Background: the piston of a 12 mm air cylinder is in two parts. This one carries the seal, and it fastens the piston to the rod. Datum: its front end, where it presses on the front part with 1,000 N; distances run rearward.
- Rod: 4.18 mm seat to 1.4 mm, M4 stud from 2.9 to 8.9 mm
- Ring magnet, 8 x 6 x 3 mm, from 0.2 to 3.2 mm, glued on; it may take no clamping force
- The guide ring needs a backing face at 3.2 mm; the front part's skirt, 10 mm wide, ends 0.1 mm short of it
- Bought seal 12 x 7.5 x 1.6 mm; groove floor 7.5 mm, 1.8 mm wide
- Face for a rubbery buffer at 10 mm. The buffer is 4 mm thick, has a 5.7 mm bore for its first 1.5 mm, then 6.6 mm, and squeezes by 0.7 mm
- No air may pass along the rod at 10 bar
- Tightened to 0.8 N m
- 20,000 a year

Making this part the rod's nut removes a separate nut. Its M4 thread is blind, which removes a static seal too: the drilling stops inside the metal, so air has no way along the rod.

A 5.9 mm hub, 3.2 mm long, takes the magnet with 0.2 mm to spare in length, so the clamp goes through the hub alone. At 1,000 N its end face sees about 97 MPa, which suits 6061-T6. The first 1.9 mm are bored 4.2 mm and centre the part on the rod.

The disc is 11.6 mm across, with 1 mm in front of the seal groove and 4 mm behind it. Two flats at the rear take a 10 mm spanner. The buffer snaps over a 6.4 mm barb onto a 5.8 mm collar. The barb ends 2.5 mm above the face, so the squeezed buffer still stands above it.

Hub, groove, bore and thread are turned in one chucking from bar, and the collar in a second.

The part in CadQuery (millimetres):

```python
"""Rear piston half."""

import math
import cadquery as cq

BORE = 12
DRILL_POINT = 140
PISTON_D, PISTON_BREAK, FACE_BREAK = BORE - 0.4, 0.3, 0.1  # backs the seal, and stays clear of the bore as the guide ring wears
MAGNET_ID = 6
MAGNET_T = 3
HUB_D, HUB_L = MAGNET_ID - 0.1, MAGNET_T + 0.2  # the hub takes the clamping force, the magnet none
PISTON_BORE = 4.2
LAND_T, DISC_T = 1, 4  # before and behind the seal
SEAL_GROOVE_D, SEAL_GROOVE_W = 7.5, 1.8  # housing of a compact pneumatic piston seal 12 x 7.5 x 1.6
SEAL_AT = HUB_L + LAND_T + SEAL_GROOVE_W / 2
DISC_FACE = HUB_L + LAND_T + SEAL_GROOVE_W + DISC_T
DISC_AF, DISC_FLATS_L = 10, 2.5  # for a 10 mm spanner
COLLAR_D, COLLAR_W, BARB_D, BARB_T = 5.8, 1.6, 6.4, 0.9  # the rear buffer snaps on here
HALF_L = DISC_FACE + COLLAR_W + BARB_T
STUD_THREAD = 4
STUD_CORE = 3.3
HUB_BORED, HUB_TAPPED, HUB_DRILLED = 1.9, 10, 11.1


def turned(*points):
    """Half section through (diameter, z) points, revolved about Z."""
    section = cq.Workplane("XZ").polyline([(d / 2, z) for d, z in points]).close()
    return section.revolve(360, (0, 0), (0, 1))


def point_length(d, angle=DRILL_POINT):
    """From a drill's tip to its full diameter."""
    return d / 2 / math.tan(math.radians(angle / 2))


def drilled(d, depth, angle=DRILL_POINT):
    """Blind hole that runs up from z = 0 and ends in the drill's point."""
    return turned((0, 0), (d, 0), (d, depth), (0, depth + point_length(d, angle)))


def rims(part, *places):
    """The circular edges at these (diameter, z) places."""
    return part.edges("%CIRCLE").filter(
        lambda e: any(
            math.isclose(2 * e.radius(), d, abs_tol=1e-6) and math.isclose(e.Center().z, z, abs_tol=1e-6)
            for d, z in places
        )
    )


groove_front, groove_back = SEAL_AT - SEAL_GROOVE_W / 2, SEAL_AT + SEAL_GROOVE_W / 2

half = turned(
    (0, 0),
    (HUB_D, 0),
    (HUB_D, HUB_L),
    (PISTON_D, HUB_L),
    (PISTON_D, groove_front),
    (SEAL_GROOVE_D, groove_front),
    (SEAL_GROOVE_D, groove_back),
    (PISTON_D, groove_back),
    (PISTON_D, DISC_FACE),
    (COLLAR_D, DISC_FACE),
    (COLLAR_D, HALF_L - BARB_T),
    (BARB_D, HALF_L - BARB_T),
    (BARB_D, HALF_L),
    (0, HALF_L),
)
half = half.faces("<Z").workplane().cboreHole(STUD_THREAD, PISTON_BORE, HUB_BORED, HUB_TAPPED)
half = half.cut(drilled(STUD_CORE, HUB_DRILLED))

half = rims(half, (PISTON_D, DISC_FACE), (BARB_D, HALF_L)).chamfer(PISTON_BREAK)
half = rims(half, (HUB_D, 0), (PISTON_BORE, 0), (PISTON_D, HUB_L)).chamfer(FACE_BREAK)
half = rims(half, (PISTON_D, groove_front), (PISTON_D, groove_back)).chamfer(FACE_BREAK)

flats = (
    cq.Workplane("XY", origin=(0, 0, DISC_FACE))
    .pushPoints([(side * (DISC_AF + BORE) / 2, 0) for side in (-1, 1)])
    .rect(BORE, BORE)
    .extrude(-DISC_FLATS_L)
)
result = half.cut(flats)
```
